Two 7 mm cables drop freely behind a standing operator, from the top of a column to its foot. They must hang 104 to the right of the column's middle, where his right forearm cradle doesn't reach them.

Design the piece that holds them out there. It is fixed to the column's flat back, which is 80 wide and has two upright slots for M8 nuts, 20 either side of the middle. The cables are held by a bought twin clamp, 36 × 16 and 10 thick, with one M8 × 20 screw through it. The clamp lies on the face that looks away from the column.

The cables themselves weigh little, but somebody will snag one: allow 100 N downward. Dry indoor air. Two a year.

The piece is a plain bar of 6061, 160 × 30 × 10, cut by laser and drilled, lying flat against the column's back.

Two 9 mm holes, 40 apart, meet both slots, so a snagged cable can't turn the bar about one screw. The M8 thread for the clamp is 84 beyond the nearer hole. The bar is 10 thick because of this thread: the clamp takes 10 of the M8 × 20, and the rest screws into the bar's full thickness, with no nut behind.

It stands 30 high in the direction of the load. At the nearer screw 100 N × 84 mm = 8.4 N m, on a section modulus of 1,460 mm³ beside the hole, is 6 MPa. The corners are rounded to 6.

CAD program (OpenSCAD, mm):

```openscad
// Cable hanger. The origin is the middle of the face that lies on the column, 42 to the right of the column's middle; x runs to the operator's left, z away from the column.

$fn = 96;

CLEAR = 9;
TAP = 8;
GRID = 40;
HANGER = [160, 30, 10];
HANGER_RADIUS = 6;
HANGER_X = -42;
HANGING_X = -104;
HANGER_HOLES = [for (x = [-GRID / 2, GRID / 2]) [x - HANGER_X, 0]];
eps = 0.01;

// The metal that a list of holes takes away.
module drills(points, d, depth) {
    for (p = points)
        translate([p[0], p[1], -eps])
            cylinder(d = d, h = depth + 2 * eps);
}

module plate(size, radius) {
    linear_extrude(size[2])
        offset(r = radius)
            square([size[0] - 2 * radius, size[1] - 2 * radius], center = true);
}

difference() {
    plate(HANGER, HANGER_RADIUS);
    drills(HANGER_HOLES, CLEAR, HANGER[2]);
    drills([[HANGING_X - HANGER_X, 0]], TAP, HANGER[2]);
}
```
